The main electronics in the base of a serving robot, about 1.5 kg, ride on one carrier that is filled on the bench and then set on two towers, whose tops are 187 mm above the floor with M4 threads at (±77, ±65), in millimetres sideways and rearward from the drive axle's midpoint. On top go a computer of 116 x 96 at (0, −20), boards of 96 x 150 at (140, 0) and 84 x 110 at (−140, 0), 68 mm scanners at (0, −178) and (0, 190), camera feet near (±122, −182), lead couplers at (±98, 170) and a cover's feet at (±88, −112) and (±88, 108); a 112 x 90 motor driver hangs below at (0, 90). Frame posts 18.5 mm across pass at (±162, −126) and (±162, 105), cables must pass up and down, the rear hatch needs two M4 fixings at (±126, 252), 174 mm above the floor and facing rearward, and we build 1,000 a year.

One flat sheet can hold everything, so I laser cut it from 3 mm 5052 aluminium. It is light, bends well and needs no coating indoors. The load is only 15 N, and 3 mm leaves enough metal to press in clinch nuts and standoffs. With those in place, every unit on top is screwed down from above without a spanner below.

The hatch fixings come from the same sheet. Two 20 mm wide tabs run to the rear and bend down, with their outer faces at 252 mm and a clinch nut in each, which saves two brackets.

The post holes are 19.5 mm, half a millimetre clear all round. Four 40 mm holes take grommets, two ahead and two behind, so leads from below reach the boards from either end without crossing the computer. The tower holes are 5.5 mm for M4, to take up the towers' bending tolerance.

CAD program (build123d, mm):

```python
"""Shelf."""

import math
from build123d import *

SIDES = (-1, 1)
THIN_WALL = 2.5
SHOULDER_Z = 208
SHOULDER_Y = -250
FACET_X = 63
FACET_YAW = 20
FACET_PITCH = 35
WINDOW_Z = 223
WINDOW_ALONG = 79
TOWER_TOP_SCREW = (77, 65)
CLINCH = {4: (5.4, 7.9, 2), 5: (6.4, 8.7, 2), 6: (8.7, 11, 4)}  # self-clinching nuts: hole, body and its height
POST_X = 162
POST_Y = (-126, 105)
HATCH_X = 126
HATCH_Y = 252
HATCH_Z = (62, 174)
HATCH_TAB_W = 20
SHELF_Z, SHELF_T = 187, 3
SHELF_TOP = SHELF_Z + SHELF_T
SHELF_REAR = 216
SHELF = [(70, -218, 10), (150, -205, 10), (192, -160, 20), (192, 148, 10), (HATCH_X + HATCH_TAB_W / 2, 148, 10), (HATCH_X + HATCH_TAB_W / 2, SHELF_REAR + 10), (HATCH_X - HATCH_TAB_W / 2, SHELF_REAR + 10), (HATCH_X - HATCH_TAB_W / 2, SHELF_REAR, 5)]
FRONT_WAY, REAR_WAY, WAY_D = (132, -100), (124, 118), 40
SHELF_WAYS = [(side * x, y) for x, y in (FRONT_WAY, REAR_WAY) for side in SIDES]
LINER_SCREWS = [(side * x, y) for side in SIDES for x, y in ((88, -112), (88, 108))]
LIDAR_Y = (-178, 190)
LIDAR_FOOT_X = 56
CAMERA_BACK = 20
CAMERA_FOOT = (26, 38)
COMPUTER = (116, 96, 34)
COMPUTER_Y = -20
DRIVER = (112, 90, 38)
DRIVER_Y = 90
STANDOFF_H = 10
BOARD_EDGE = 5
POWER_BOARD, POWER_AT = (96, 150), (140, 0, SHELF_Z + STANDOFF_H)
CONTROL_BOARD, CONTROL_AT = (84, 110), (-140, 0, SHELF_Z + STANDOFF_H)
SOCKET_L = 20
SOCKET_EAR = 15
MAST_SOCKET_AT = (98, 180)


def outline(points, inset=0.0):
    """A closed wire through (u, v) or (u, v, corner radius), moved inward by inset."""
    spots = [Vector(p[0], p[1]) for p in points]
    hand = math.copysign(1, sum(a.cross(b).Z for a, b in zip(spots, spots[1:] + spots[:1])))
    corners = []
    for k, point in enumerate(points):
        come, go = (spots[k] - spots[k - 1]).normalized(), (spots[(k + 1) % len(spots)] - spots[k]).normalized()
        turn = math.atan2(come.cross(go).Z, come.dot(go))
        left = Vector(-come.Y - go.Y, come.X + go.X).normalized()
        tip = spots[k] + left * (hand * inset / math.cos(turn / 2))
        radius = point[2] - inset * hand * math.copysign(1, turn) if len(point) > 2 and point[2] else 0
        reach, bulge = radius * abs(math.tan(turn / 2)), math.copysign(radius * (1 / math.cos(turn / 2) - 1), turn)
        corners.append((tip - come * reach, tip + left * bulge, tip + go * reach) if radius > 0 else (tip,))
    edges = []
    for corner, following in zip(corners, corners[1:] + corners[:1]):
        if len(corner) == 3:
            edges.append(Edge.make_three_point_arc(*corner))
        if (following[0] - corner[-1]).length > 1e-6:
            edges.append(Edge.make_line(corner[-1], following[0]))
    return Wire(edges)


def peg(plane, d, length, draft=0.0):
    """A round that starts on a plane with diameter d and grows by its draft."""
    if not draft:
        return Solid.make_cylinder(d / 2, length, plane)
    return Solid.make_cone(d / 2, d / 2 + length * math.tan(math.radians(draft)), length, plane)


def facing(at, way):
    return Plane(at, z_dir=way)


def grid(u, v, centre=(0, 0)):
    """The four places at plus and minus u and v."""
    return [(centre[0] + a * u, centre[1] + b * v) for a in SIDES for b in SIDES]


def folded(line, t):
    """The section of a sheet of thickness t along a middle line, bent to an inside radius of t."""
    spots, left, right = [Vector(*p) for p in line], [], []
    for k, spot in enumerate(spots):
        come = (spot - spots[k - 1] if k else spots[1] - spot).normalized()
        go = (spots[k + 1] - spot).normalized() if k + 1 < len(spots) else come
        turn = math.atan2(come.cross(go).Z, come.dot(go))
        out = Vector(-come.Y - go.Y, come.X + go.X).normalized() * (t / 2 / math.cos(turn / 2))
        inside, outside = (t, 2 * t) if abs(turn) > 1e-6 else (0, 0)
        left.append(((spot + out).X, (spot + out).Y, inside if turn > 0 else outside))
        right.append(((spot - out).X, (spot - out).Y, outside if turn > 0 else inside))
    return Face(outline(left + right[::-1]))


def drill_through(planes, d, reach=15):
    add([peg(plane.offset(-reach), d, 2 * reach) for plane in planes], mode=Mode.SUBTRACT)


def level(spots, z, way=1):
    return [facing((*spot, z), (0, 0, way)) for spot in spots]


def mirrored(half):
    """The right half of an outline, from front to rear, with its left half added."""
    return [*half, *((-p[0], *p[1:]) for p in half[::-1] if p[0])]


def aimed(at, yaw, pitch, side=1):
    """A plane that looks forward, turned outward by yaw and upward by pitch."""
    yaw, pitch = math.radians(side * yaw), math.radians(pitch)
    return Plane((side * at[0], at[1], at[2]), x_dir=(math.cos(yaw), math.sin(yaw), 0), z_dir=(math.sin(yaw) * math.cos(pitch), -math.cos(yaw) * math.cos(pitch), math.sin(pitch)))


def facet_inset(z):
    return (z - SHOULDER_Z) * math.tan(math.radians(FACET_PITCH))


def window_plane(side):
    foot = Vector(FACET_X, SHOULDER_Y, WINDOW_Z) + Vector(WINDOW_ALONG, facet_inset(WINDOW_Z)).rotate(Axis.Z, FACET_YAW)
    return aimed(tuple(foot), FACET_YAW, FACET_PITCH, side)


def camera_foot(side):
    """On the shelf, where the plane of the camera's back meets it; y points to the rear."""
    back = window_plane(side).offset(-CAMERA_BACK)
    return Plane(back.origin - back.y_dir * ((back.origin.Z - SHELF_TOP) / back.y_dir.Z), x_dir=back.x_dir, z_dir=(0, 0, 1))


def camera_foot_screws():
    return [tuple(camera_foot(side).from_local_coords((0, y)))[:2] for side in SIDES for y in CAMERA_FOOT]


def board_holes(size, centre=(0, 0)):
    return grid(size[0] / 2 - BOARD_EDGE, size[1] / 2 - BOARD_EDGE, centre)


def unit_holes(size, y):
    return grid(size[0] / 2 + 4, size[1] / 2 - 10, (0, y))


POSTS = [(side * POST_X, y) for side in SIDES for y in POST_Y]
HATCH_WELLS = [facing((side * HATCH_X, HATCH_Y + THIN_WALL, z), (0, 1, 0)) for z in HATCH_Z for side in SIDES]
LIDAR_FOOT_SCREWS = [(side * LIDAR_FOOT_X, y) for y in LIDAR_Y for side in SIDES]
SHELF_STANDOFFS = [*board_holes(POWER_BOARD, POWER_AT), *board_holes(CONTROL_BOARD, CONTROL_AT)]
MAST_SOCKET_SCREWS = [(side * MAST_SOCKET_AT[0] + way * SOCKET_EAR, MAST_SOCKET_AT[1] - SOCKET_L / 2) for side in SIDES for way in SIDES]
UNIT_SCREWS = unit_holes(COMPUTER, COMPUTER_Y) + LIDAR_FOOT_SCREWS + camera_foot_screws() + MAST_SOCKET_SCREWS
SHELF_NUTS = LINER_SCREWS + UNIT_SCREWS

with BuildPart() as shelf:
    extrude(Face(outline(mirrored(SHELF))).moved(Pos(0, 0, SHELF_Z)), SHELF_T, dir=(0, 0, 1))
    tab = folded([(SHELF_REAR + 10, SHELF_Z + SHELF_T / 2), (HATCH_Y - SHELF_T / 2, SHELF_Z + SHELF_T / 2), (HATCH_Y - SHELF_T / 2, HATCH_Z[1] - 10)], SHELF_T)
    add([Solid.extrude(tab.moved(Plane.YZ.offset(side * HATCH_X - HATCH_TAB_W / 2).location), (HATCH_TAB_W, 0, 0)) for side in SIDES])  # for the rear cover's upper screws
    drill_through(HATCH_WELLS[2:], CLINCH[4][0], 6)
    for spots, d in ((POSTS, 19.5), (SHELF_WAYS, WAY_D), (grid(*TOWER_TOP_SCREW), 5.5), (unit_holes(DRIVER, DRIVER_Y), 4.8), (SHELF_STANDOFFS, 4.2), (SHELF_NUTS, CLINCH[4][0])):
        drill_through(level(spots, SHELF_Z), d)

result = shelf.part
```
